Behind the front of a robot vacuum sit infrared distance sensors, and they need a long pane to look through that keeps dust out and hides the electronics. The pane goes into an opening in the painted front skin: 197 mm wide, 10 mm high, centred at z 74.5 above the floor, square at the bottom corners and with 5.5 mm radii at the top ones. The skin is 2.5 mm thick and curved both ways. Measured from the robot's upright axis, its outside is at radius 175 at z 47, 172.9 at z 67 and 168.4 at z 83.6. The opening's edges run straight fore and aft, narrowing inward by 0.6° a side; its width and height hold 176 mm ahead of the axis, so where it meets the skin at its ends it is about 0.4 mm a side smaller. Behind both ends the skin turns in and leaves a ledge, up to about 1 mm wide and 2.25 mm under the outside. The skin meets walls at 0.3 m/s, first at its widest line, z 47. Nothing may stand proud of the skin. We need 50,000 a year.

The pane must pass infrared, look black and survive knocks, so it is polycarbonate with an infrared-passing dye. Its double curve rules out cut sheet; I mould it to the skin's own shape.

It is 2.05 mm thick. The outer face lies 0.15 mm under the skin, so tolerances can't leave an edge standing proud, and the inner face ends 0.3 mm short of the skin's back. At its height the skin is about 4 mm behind the widest line, so a flat wall never touches it.

All round there is 0.1 mm for glue. The edges follow the opening's taper, so the pane goes in from the front and its gap closes up evenly. The taper doesn't stop it: at 0.6°, a gap of 0.1 mm would let it slide about 9.5 mm too deep. The ledges behind its ends do that, 0.05 mm behind its inner face. A snap or a flange would show through the dark pane or need room behind it, and glue needs neither.

CAD program (CadQuery, mm):

```python
"""Front window."""

import math
import cadquery as cq

RIB_DRAFT = 0.6
WALL = 2.5
GLUE = 0.1  # gap of a glued seat
SPLIT = 47  # height of the skin's widest line
BAND_CURVE = ((175, SPLIT), (172.9, 67), (168.4, 83.6))
FRONT_WINDOW = (74.5, 197, 10)  # height, wide, high


def inset(curve, by):
    return tuple((r - by, z) for r, z in curve)


def band_wall(outside, inside):
    """The layer between two depths under the skin's outside, measured toward the robot's axis."""
    outer, inner = inset(BAND_CURVE, outside), inset(BAND_CURVE, inside)
    return (
        cq.Workplane("YZ")
        .moveTo(*outer[0])
        .threePointArc(outer[1], outer[2])
        .lineTo(*inner[2])
        .threePointArc(inner[1], inner[0])
        .close()
        .revolve(360, (0, 0, 0), (0, 1, 0))
    )


def front_seat(shrink=0):
    height, wide, high = FRONT_WINDOW
    x, low, top, corner = wide / 2 - shrink, height - high / 2 + shrink, height + high / 2 - shrink, 5.5
    cut = corner * (1 - math.sqrt(0.5))
    front = cq.Plane(origin=(0, -176, 0), xDir=(-1, 0, 0), normal=(0, 1, 0))  # y is the height
    return (
        cq.Workplane(front)
        .moveTo(-x, low)
        .lineTo(x, low)
        .lineTo(x, top - corner)
        .threePointArc((x - cut, top - cut), (x - corner, top))
        .lineTo(corner - x, top)
        .threePointArc((cut - x, top - cut), (-x, top - corner))
        .close()
        .extrude(176 - 132, taper=RIB_DRAFT)
    )


opening = front_seat(GLUE)

window = band_wall(0.15, WALL - 0.3).intersect(opening)

result = window
```
